One bar moves six locking plates together, 6 mm toward −x and back, in a groove 27 mm wide. Datum: the beam's middle, on the bar's underside, locked position. It carries six 3 mm dowels, which stand up into the plates at x −197, −114, −31, 52, 135 and 218, y −9.5. Three fixed guide bushes, 6 mm in diameter, stand at x −159.5, 6.5 and 172.5, y 0. Their flanges lie 4.4 above the datum, and 12 mm nylon pads lie below.

The drive block is fixed underneath by two M3 screws at x −119.25 and −111.25, y 7. Nozzle tips hang to 4.7 above the datum, so nothing but the dowels may stand higher. A jammed plate holds one dowel with 107 N, 17.2 above the datum. The drive may overrun by up to 1 mm at each end. No lubricant. 400 a year.

The jam sizes this piece. 107 N acting 15.2 mm above mid-thickness tilts the dowel in its seat. Over 4 mm of depth the edge pressure is 6M/(d·t²) plus the direct load, about 210 MPa. Annealed 304 yields near there, so I choose 17-4PH.

The bar is 435 x 26 x 4: it ends 14 mm past the first dowel and 6 past the last, with 0.5 free on each side of the groove. At 400 a year the outline is laser-cut, and only the working features are machined.

Dowel holes are 2.98, for a press fit. Guide slots are 14 x 6.4: the bush, 6 of travel and 1 spare at each end, with 0.2 of side play. Their lower edges are chamfered 0.3, because they run over the pads. The two screw holes are countersunk to 6.8, so the heads lie flush under the nozzle tips.

The part in CadQuery (millimetres):

```python
"""Slide bar."""

import cadquery as cq

CLEAR = {2: 2.2, 3: 3.4, 4: 4.5}  # clearance holes by thread
MAGAZINES, MAG_PITCH, MAG_FIRST = 6, 83, -201
MAG_X = [MAG_FIRST + i * MAG_PITCH for i in range(MAGAZINES)]
PITCH = 19
PIN = 3
PIN_SEAT = PIN - 0.02
STROKE = 6
KEY_X = 1
DRIVE_AT = (KEY_X + STROKE / 2, -PITCH / 2)
EDGE = 0.3
PORTHOLE_X = -89.5
BAR_W = 26
BAR_T = 4
BAR_END = 10
BAR_R = 2
BAR_SINK = 6.8
GUIDE_X = [x + MAG_PITCH / 2 for x in MAG_X[::2]]
BUSH = 6
BAR_SLOT_L, BAR_SLOT_W = BUSH + STROKE + 2, BUSH + 0.4
PISTON_L = 5
ROD_OUT = 3.5
CYL_PORTS = (8, 8 + PISTON_L + STROKE)
CYL_X = PORTHOLE_X - sum(CYL_PORTS) / 2
CYL_Y = 7
SHOULDER_L = 16
ROD_WASHER_T = 0.8
BLOCK_L = SHOULDER_L - 0.1
BLOCK_BOLTS = 8
BLOCK_X = CYL_X - ROD_OUT - ROD_WASHER_T - BLOCK_L / 2
BLOCK_SCREW_X = [BLOCK_X + i * BLOCK_BOLTS / 2 for i in (-1, 1)]


bar = (
    cq.Workplane("XY", origin=((MAG_X[0] + MAG_X[-1]) / 2, 0, 0))
    .box(MAG_X[-1] - MAG_X[0] + 2 * BAR_END, BAR_W, BAR_T, centered=(True, True, False))
    .edges("|Z")
    .fillet(BAR_R)
    .faces(">Z")
    .workplane(origin=(0, 0, BAR_T))
    .pushPoints([(x + STROKE / 2, 0) for x in GUIDE_X])
    .slot2D(BAR_SLOT_L, BAR_SLOT_W)
    .cutThruAll()
)
slot_edges = cq.selectors.BoxSelector((MAG_X[0], -BAR_SLOT_W, -1), (MAG_X[-1], BAR_SLOT_W, 1))
bar = bar.faces("<Z").edges(slot_edges).chamfer(EDGE)  # these edges run over the pads
bar = (
    bar.faces(">Z")
    .workplane(origin=(0, 0, BAR_T))
    .pushPoints([(x + DRIVE_AT[0], DRIVE_AT[1]) for x in MAG_X])
    .hole(PIN_SEAT)
    .faces(">Z")
    .workplane(origin=(0, 0, BAR_T))
    .pushPoints([(x, CYL_Y) for x in BLOCK_SCREW_X])
    .cskHole(CLEAR[3], BAR_SINK, 90)
)

result = bar
```
